This joint lets a seam probe be tilted to suit the weld, then locked. It sits on the end of a horizontal arm; 200 are needed a year. Datum: the swivel axis, which crosses the arm's axis at 90°.

- Arm: 12 mm round, ending 16 mm short of the swivel axis. It must be held against sliding and turning.
- Probe holder: a flat lug, 18 mm high, whose square end reaches 9 mm past the swivel axis. It lies beside this part and must tilt 90° up or down from pointing straight out along the arm.
- Lock: one M6 x 30 cap screw on the swivel axis. Its last 20 mm belong in the lug.
- The stylus folds at 20 N, 146 mm from the swivel; up to that force the joint must hold.

The screw leaves 10 mm for this part, so the swivel end is a 10 mm cheek with a plain 6.6 mm hole. Behind it is a full block, 20 mm wide and 16 mm high, which takes the arm in a blind bore 16 mm deep. The arm stops against the bore's floor.

The step between cheek and block is 13.5 mm from the swivel. The lug's corners sweep √(9² + 9²) = 12.7 mm, so its end tilts past the step with 0.8 mm to spare. 2.5 mm of metal remains between the step and the bore.

An M4 set screw holds the arm, through the thicker, 5 mm wall.

The joint must hold 20 × 146 = 2.9 N m. The M6, at about 4.2 kN, gives 0.15 × 4,200 × 6 mm = 3.8 N m between the faces. Milled from 6061, with the arm's bore made last.

CAD program (build123d, mm):

```python
"""Knuckle. Its origin is the swivel, on the arm's axis."""

from build123d import *

CLEAR = {3: 3.4, 4: 4.5, 5: 5.5, 6: 6.6, 8: 9}  # ISO 273, medium
LEAD_IN = 0.5
PROBE_ARM_D = 12
PROBE_ARM_L = 70
PROBE_ARM_START = -30
KNUCKLE_X, KNUCKLE_Y, KNUCKLE_H, KNUCKLE_STEP, KNUCKLE_CHEEK, KNUCKLE_SCREW_X = (-32, 8), (-9, 11), 16, -13.5, 1, -24  # from the swivel
SWIVEL_X = 56
HIGH = (Align.CENTER, Align.CENTER, Align.MAX)
MX = (-1, 0, 0)
PY = (0, 1, 0)
MY = (0, -1, 0)


def facing(way, *points):
    """Places at the points, each with its z along way: out of a hole's mouth, or toward a screw's head."""
    return [Plane(origin=p, z_dir=way).location for p in points]


def hole(d, depth):
    Cylinder(d / 2, depth, align=HIGH, mode=Mode.SUBTRACT)


def sink(d, bore):
    """A 90 degree countersink."""
    Cone(bore / 2, d / 2, (d - bore) / 2, align=HIGH, mode=Mode.SUBTRACT)


def seat(d, depth):
    """A fitting bore with its lead-in."""
    hole(d, depth)
    sink(d + 2 * LEAD_IN, d)


def between(x, y, z, mode=Mode.ADD):
    """A box between two values on each axis."""
    with Locations(tuple(sum(ends) / 2 for ends in (x, y, z))):
        Box(*(abs(b - a) for a, b in (x, y, z)), mode=mode)


KNUCKLE_BORE_L = PROBE_ARM_START + PROBE_ARM_L - SWIVEL_X - KNUCKLE_X[0]

(near, far), h = KNUCKLE_Y, KNUCKLE_H / 2
with BuildPart() as knuckle:
    between(KNUCKLE_X, KNUCKLE_Y, (-h, h))
    between((KNUCKLE_STEP, KNUCKLE_X[1]), (KNUCKLE_CHEEK, far), (-h, h), Mode.SUBTRACT)
    with Locations(*facing(MX, (KNUCKLE_X[0], 0, 0))):
        seat(PROBE_ARM_D, KNUCKLE_BORE_L)
    with Locations(*facing(MY, (0, near, 0))):
        hole(CLEAR[6], far - near)
    with Locations(*facing(PY, (KNUCKLE_SCREW_X, far, 0))):
        hole(4, far)

result = knuckle.part
```
